Two flat copper bars, 38 mm wide and 249 long, bring 325 V direct current to an induction heater's power modules, and must lie as close on each other as their insulation allows, since a wide loop would cause voltage spikes at every switching. The insulation between them has to let ten copper discs of 13 mm through, which also carry the clamping force of the terminal screws: they sit 11.5 mm either side of the bars' middle line, in five rows at 9, 53, 101, 174 and 240 mm from one end, and round each disc the bar of the other pole is cut back to a 19 mm square. Other terminals begin 26 mm from the middle line; 1,000 a year are needed, for a warm, dry cabinet.

The bars should almost touch, so the insulation is a single sheet of aramid paper, 0.5 mm thick. It does not soften on warm copper, and a steel-rule die cuts it with all its holes.

Across the sheet 0.5 mm is enough for 325 V, but at the edges a spark could creep round it. The sheet therefore stands 3 mm out all round, at 44 x 255 mm, and the way from bar to bar becomes 3 + 0.5 + 3 = 6.5 mm. It still ends 4 mm short of the nearest other terminals.

The ten holes are 13.5 mm, which leaves 0.25 mm round each disc. Inside the 19 mm cut-outs the paper reaches 2.75 mm past the copper's edge, so that edge is covered too. The shortest way between the poles is here, though, and not at the sheet's rim: each disc carries the other pole and stands (19 - 13) / 2 = 3 mm from that edge, over 2.75 mm of paper and 0.25 mm of air. That is enough for 325 V only while the paper stays dry and clean. As the discs take the screws' force, the paper is not crushed and the joints cannot work loose through it.

CAD program (OpenSCAD, mm):

```openscad
// Bus film. x counts from the bars' middle line, y from the cabinet's front edge;
// the end of the bars from which the rows are measured lies at y = 103.

$fn = 96;

POLE_PITCH = 23;
POLE_D = 13;
IGBT_Y = [112, 156];
RECTIFIER_Y = 204;
LINK_CAP_Y = [277, 343];
BUS_W = 38;
BUS_END = 9;
BUS_GAP = 3;
FILM_T = 0.5;
BUS_Y = concat(IGBT_Y, [RECTIFIER_Y], LINK_CAP_Y);
eps = 0.01;

BUS_FIRST = BUS_Y[0];
BUS_LAST = BUS_Y[len(BUS_Y) - 1];
BUS_L = BUS_LAST - BUS_FIRST + 2 * BUS_END;
BUS_AT = [0, (BUS_FIRST + BUS_LAST) / 2];

// Round bosses, or holes, from z0 to z1.
module rod(d, z0, z1) {
    translate([0, 0, z0])
        cylinder(d = d, h = z1 - z0);
}

// Pad with round corners.
module pad(w, h, r, z0, z1) {
    translate([0, 0, z0])
        linear_extrude(z1 - z0)
            offset(r = r)
                square([w - 2 * r, h - 2 * r], center = true);
}

module film() {
    difference() {
        translate(BUS_AT)
            pad(BUS_W + 2 * BUS_GAP, BUS_L + 2 * BUS_GAP, BUS_GAP, 0, FILM_T);
        for (way = [-1, 1], y = BUS_Y)
            translate([way * POLE_PITCH / 2, y])
                rod(POLE_D + 0.5, -eps, FILM_T + eps);
    }
}

film();
```
